- Seals the plastic cover over a motor's encoder to the metal bracket, to IP65, at up to 110 °C.
- Both faces: an 80 mm square whose corners are cut back to 26 mm from the axis, with 8 mm radii inside and 4 mm outside. The bracket's is solid; the cover is hollow and presses only with its rim, 2 mm wide along the edge and 1.8 mm round its notches. Round its screws the rim reaches 4.8 mm from their centres.
- Feet on the cover, 5.4 mm across, hold the gap at 0.8 mm. They stand round its screws at (21, 35) and quarter turns, from the axis, seen from the rear.
- Heads of the bracket's own screws, 7 mm across, at (−21.5, 36) and quarter turns. The cover is notched round them to a 4.3 mm radius.
- The encoder inside is 65 mm across.
- 20,000 a year, fitted by hand.

The gap is fixed at 0.8 mm, so thickness is the main choice. A 1.0 mm sheet is squeezed by a fifth, which takes up small errors in a moulded rim. Silicone stands 110 °C, and a flat shape needs only a steel-rule die.

The outside follows the two faces, so the gasket is laid on by eye. The notches follow the cover's. Inside I cut a plain 68 mm circle, 1.5 mm clear of the encoder all round. It leaves a band 6 mm wide at the flats. Outside the screw holes only 2 mm of rubber is left, but the seal runs inside them. Between this circle and the notches the rubber is 3.6 mm wide, and between it and the screw holes 3.9 mm. The seal is narrower, as only the cover's rim presses on the rubber: 2 mm at the flats, and 1.8 mm at the notches and screw holes. The holes let the gasket shift 0.25 mm on the feet, which still leaves an unbroken seal at least 1.5 mm wide.

The holes are 5.9 mm, so that the feet pass through without pinching rubber and the squeeze stays what they set.

CAD program (FreeCAD, mm):

```python
"""Cover gasket."""

import math
import FreeCAD as App
import Part
from FreeCAD import Vector

SIZE = 80
FLUTE = 26  # from the axis to the wall of a corner flute
FLUTE_R = 8
LOBE_R = 4
TIE_AT = (21.5, 36)  # one of the bracket's own screws, seen from the front; from the rear its x is negative
GASKET_T = 1
STOP_HOLE = 5.9
GASKET_BORE = 68
HEAD_NOTCH_R = 4.3
COVER_SCREW_AT = (21, 35)


def polar(r, angle):
    return r * math.cos(math.radians(angle)), r * math.sin(math.radians(angle))


def pattern(point, count=4, start=0):
    """A point and its turned copies about the axis."""
    r, angle = math.hypot(*point), math.degrees(math.atan2(point[1], point[0]))
    return [polar(r, angle + start + 360 * k / count) for k in range(count)]


def upright_edges(shape, height):
    return [e for e in shape.Edges if abs(e.CenterOfMass.z - height / 2) < 0.01]


def body_outline(height):
    """The square with its four corner flutes."""
    half = SIZE / 2
    outline = Part.makeBox(2 * half, 2 * FLUTE, height, Vector(-half, -FLUTE, 0))
    outline = outline.fuse(Part.makeBox(2 * FLUTE, 2 * half, height, Vector(-FLUTE, -half, 0))).removeSplitter()
    corners = [e for e in upright_edges(outline, height)
               if abs(abs(e.CenterOfMass.x) - abs(e.CenterOfMass.y)) < 1]
    outline = outline.makeFillet(FLUTE_R, corners)
    corners = [e for e in upright_edges(outline, height)
               if abs(abs(e.CenterOfMass.x) + abs(e.CenterOfMass.y) - half - FLUTE) < 0.01]
    return outline.makeFillet(LOBE_R, corners)


def lobe_cuts(at, reach, height):
    """Four round-cornered fields that begin a reach inside a screw and run out over its lobe."""
    way = math.copysign(1, at[0])
    x, y = at[0] + way * (10 - reach), at[1] + 10 - reach
    field = Part.makeBox(20, 20, height, Vector(x - 10, y - 10, 0))
    field = field.makeFillet(reach, upright_edges(field, height))
    return [field.rotated(Vector(0, 0, 0), Vector(0, 0, 1), 90 * k) for k in range(4)]


gasket = body_outline(GASKET_T)
cuts = lobe_cuts((-TIE_AT[0], TIE_AT[1]), HEAD_NOTCH_R, GASKET_T)
cuts.append(Part.makeCylinder(GASKET_BORE / 2, GASKET_T))
for x, y in pattern(COVER_SCREW_AT):
    cuts.append(Part.makeCylinder(STOP_HOLE / 2, GASKET_T, Vector(x, y, 0)))
for tool in cuts:
    gasket = gasket.cut(tool)

result = gasket
Part.show(result)
```
